In a vacuum gauge head, a screwed brass ring compresses a rubber seal round two electrical pins. This part carries the ring's force to the seal, and holds the pins and a circuit board. Distances run from the shoulder where the ring stops; the seal lies ahead.

- **Seal:** pressed to 4.0 mm ahead.
- **Pocket:** 11 mm bore to 2.4 mm ahead, narrowing to 10 mm at 3.3 mm. Two opposite keyways, 3 mm wide and 12.8 mm across, are 2.4 mm deep. Entry is from behind through 13 mm.
- **Ring:** 8 mm bore, ending 13.5 mm behind. Tightening it must not turn the pins.
- **Pins:** nickel, 1.5 mm, 3.2 mm apart in line with the keyways, from 19 mm ahead to 18 mm behind. Each has a 2.3 × 0.6 mm collar starting 2 mm ahead. They must be rigid and insulated.
- **Board:** front face 15.5 mm behind.
- **Load:** about 130 N from the seal, plus 8 bar on the 10 mm bore; 100 °C bakes.
- **Quantity:** 2,000 a year.

The pins must be insulated, yet stay rigid under a steady push at 100 °C. I mould glass-filled PBT over them, so that the plastic locks round their collars, with 1.4 mm of the disc ahead of each collar and 2 mm behind.

The disc is 4 mm thick, which puts its front face where the seal needs it when the ring stops. That face is 9.83 mm across and leaves a gap of only 0.08 mm in the 10 mm bore, so little rubber can squeeze past. Gas adds 0.8 MPa × 78.5 mm² = 63 N. The 193 N total on the rim between 8 and 9.9 mm diameter gives 193 / 26.7 = 7 MPa, which is low for this plastic.

Two tabs, 2.8 mm wide, stop rotation. They are 2 mm thick in 2.4 mm keyways, so they never bottom and take force from the seal.

A 7 × 3.6 mm boss passes through the ring and stops the board at 15.5 mm. It keeps at least 0.9 mm of plastic round the pins. Every side tapers away from the disc's back face, for release from the mould.

The model, in OpenSCAD:

```openscad
// Pressure disc. Moulded over both pins as a rigid header. Its tabs keep it from turning, and its boss carries the board.
// Z = 0 is the front face, against the seal, and +Z points ahead; the shoulder where the ring stops is at Z = -4.

$fn = 96;
eps = 0.01;

DRAFT = 1;
KEYWAY_L = 12.8;
KEYWAY_W = 3;
DISC_D = 9.9;
DISC_T = 4;
TAB_T = 2;
TAB_PLAY = 0.2;
GUIDE_W = 7;
GUIDE_T = 3.6;
GUIDE_L = 15.5;
GUIDE_ROOT = 0.4;
FEED_D = 1.5;
FEED_R = 1.6;
FEED_OUTSIDE = 22;
FEED_COLLAR_D = 2.3;
COLLAR_T = 0.6;

// The collar anchors the pin in the pressure disc.
module feedthrough_pin() {
    translate([0, 0, -FEED_OUTSIDE])
        cylinder(d = FEED_D, h = FEED_OUTSIDE + eps);
    translate([0, 0, -DISC_T / 2])
        cylinder(d = FEED_COLLAR_D, h = COLLAR_T);
}

module tabs() {
    l = KEYWAY_L - TAB_PLAY;
    w = KEYWAY_W - TAB_PLAY;
    hull()
        for (side = [-1, 1])
            translate([side * (l - w) / 2, 0, 0])
                cylinder(r1 = w / 2, r2 = w / 2 - TAB_T * tan(DRAFT), h = TAB_T);
}

// Half section of the guide, with its draft and the fillet at its root.
module guide_profile() {
    a = DRAFT / 2;
    r = GUIDE_T / 2;
    root = GUIDE_ROOT * tan(45 - a / 2);
    steps = 24;
    polygon(concat(
        [[0, eps], [r + root, eps]],
        [for (i = [0:steps])
            let (t = 90 + (90 - a) * i / steps)
            [r + root + GUIDE_ROOT * cos(t), GUIDE_ROOT * (sin(t) - 1)]],
        [[r - GUIDE_L * tan(a), -GUIDE_L], [0, -GUIDE_L]]
    ));
}

module guide() {
    straight = GUIDE_W - GUIDE_T;
    for (side = [-1, 1])
        translate([side * straight / 2, 0, 0])
            rotate_extrude()
                guide_profile();
    rotate([90, 0, 90])
        linear_extrude(height = straight, center = true) {
            guide_profile();
            mirror([1, 0]) guide_profile();
        }
}

difference() {
    translate([0, 0, -DISC_T]) {
        cylinder(r1 = DISC_D / 2, r2 = DISC_D / 2 - DISC_T * tan(DRAFT / 2), h = DISC_T);
        tabs();
        guide();
    }
    for (side = [-1, 1])
        translate([side * FEED_R, 0, 0])
            feedthrough_pin();
}
```
